- Pivot for one swinging blade under a mower's cutting disc. The owner removes it to change the blade.
- Datum: the disc's underside. The blade is 0.6 mm thick with a 6.4 mm hole, and must swing freely all round.
- The disc has a brass M4 thread from 1.2 to 6.8 mm above the datum. The entry below it is 4.2 mm wide, in an insert face 5.6 mm across.
- At full battery the disc turns at about 3,400 rpm, and the blade pulls sideways with about 21 N. Stones add shocks.
- At the lowest setting the blade runs 20 mm above the soil.
- Wet grass, sap and grit. 120,000 a year.

The screw has to be tight while the blade stays loose, which calls for a shoulder. It is 6 mm across and 1 mm long. It seats on the insert's face and leaves the 0.6 mm blade 0.4 mm of play along the axis and 0.2 mm all round.

The head is 11 mm wide, so it overlaps the blade's hole by 2.3 mm on every side. It is only 3 mm high with a rounded edge, which leaves 17 mm to the soil and lets grass slide past. A 3 mm hexagon socket, 2 mm deep, takes a common key.

Above the shoulder a short neck clears the start of the thread. The M4 thread then engages over 4.8 mm. On a plain thread nothing but friction would keep it from working loose under shocks, and a lost screw throws the blade. So the thread has a nylon locking patch 3 mm long, from 2 to 5 mm above the disc's underside. There it lies wholly in the brass thread, and the last 1 mm of the screw stays bare, to start by hand. The patch grips less each time the screw is undone, so each new blade comes with a new screw. The 21 N pull puts only about 2 MPa of shear on the 3.55 mm neck, so the strength is there for stones. At this number the screw is cold headed in boron steel, with a rolled thread, then hardened to 32 HRC and zinc plated against rust. The patch goes on last.

CAD program (FreeCAD, mm):

```python
"""Blade screw, head down. z = 0 is the head's upper face, which carries the blade; the disc's underside lies at z = 1."""

import math
import FreeCAD as App
import Part
from FreeCAD import Vector

CUT_HIGH = 60
DISC_Z = 61

SHOULDER_D, SHOULDER_L, BLADE_SCREW_L, BLADE_HEAD_D, BLADE_HEAD_H = 6, DISC_Z - CUT_HIGH, 6, 11, 3
BLANK_D, BLADE_KEY, BLADE_KEY_DEPTH = 3.55, 3, 2  # the M4 thread is rolled on the blank, and has a nylon locking patch from z = 3 to 6

head = Part.makeCylinder(BLADE_HEAD_D / 2, BLADE_HEAD_H, Vector(0, 0, -BLADE_HEAD_H))
head = head.makeFillet(1.5, [e for e in head.Edges if abs(e.CenterOfMass.z + BLADE_HEAD_H) < 1e-6])
shoulder = Part.makeCylinder(SHOULDER_D / 2, SHOULDER_L)
blank = Part.makeCylinder(BLANK_D / 2, 0.7, Vector(0, 0, SHOULDER_L))
shank = Part.makeCylinder(2, BLADE_SCREW_L - 0.7, Vector(0, 0, SHOULDER_L + 0.7))
screw = head.fuse(shoulder).fuse(blank).fuse(shank)

key_r = BLADE_KEY / 2 / math.cos(math.radians(30))
corners = [Vector(key_r * math.cos(math.radians(60 * k)), key_r * math.sin(math.radians(60 * k)), -BLADE_HEAD_H) for k in range(6)]
key = Part.Face(Part.makePolygon(corners + corners[:1])).extrude(Vector(0, 0, BLADE_KEY_DEPTH))

result = screw.cut(key).removeSplitter()
Part.show(result)
```
